A gripper jaw on a machine loader needs an extension that presses on the flat end of a bar of up to 1 kg with 118 N. The jaw's outer face is 72 mm high; on a line 17 mm behind its front edge it has two M6 threads 50 mm apart and, between them, seats for two 6 mm pins 22 mm apart, all centred on its height. The bar's end is centred 20 mm ahead of that edge and meets a glued rubber pad, 36 mm long and 38 mm high. Some users will bolt on tooling of their own with M5 screws. To miss a hose bundle as the head turns, the tip may reach 45 mm beyond the edge. The shop needs 24 a year.

The bar pushes the extension away from the jaw, so bending is greatest at the screw line: 118 N x 37 mm = 4,370 N mm. A flat plate of C45, 72 high and 6 thick, keeps about 47 mm of width there between the holes, and the stress is about 16 MPa.

It is 74 long. That puts its tip 39 beyond the jaw's edge, just past the pad, and its other end 18 behind the screws. The plate pries on that end, so the screws hold 118 x 55 / 18 = 361 N between them.

Two holes reamed to 5.98 hold the pins, so a finger goes back to the same place after a change. Four M5 threads, 50 apart in height, lie above and below the pad for tooling. The plate is milled and blackened, with 2 mm corners.

CAD program (CadQuery, mm):

```python
"""Finger. z = 0 is the face that meets the jaw; x runs towards the tip, y along the height, and the jaw's front edge is at x = -2."""

import cadquery as cq

CLEARANCE = {4: 4.5, 5: 5.5, 6: 6.6, 8: 9}
DOWEL_PRESS = 5.98
JAW_H = 72
FINGER_T, FINGER_Y, FINGER_SCREW_Y, FINGER_HOLES, FINGER_DOWELS, FINGER_TOOL_Y, FINGER_R = 6, (-101, -27), -45, 50, 22, (-72, -92), 2


def pair(pitch, middle=0):
    return middle - pitch / 2, middle + pitch / 2


FINGER_SIZE = (FINGER_Y[1] - FINGER_Y[0], JAW_H)
FINGER_MIDDLE = sum(FINGER_Y) / 2
SCREW_X = FINGER_MIDDLE - FINGER_SCREW_Y


def make_finger():
    return (
        cq.Workplane("XY")
        .box(*FINGER_SIZE, FINGER_T, centered=(True, True, False))
        .edges("|Z").fillet(FINGER_R)
        .faces(">Z").workplane(origin=(0, 0, 0))
        .pushPoints([(SCREW_X, y) for y in pair(FINGER_HOLES)]).hole(CLEARANCE[6])
        .pushPoints([(SCREW_X, y) for y in pair(FINGER_DOWELS)]).hole(DOWEL_PRESS)
        .pushPoints([(FINGER_MIDDLE - x, y) for x in FINGER_TOOL_Y for y in pair(FINGER_HOLES)]).hole(5)  # for tooling shaped to the part
    )


result = make_finger()
```
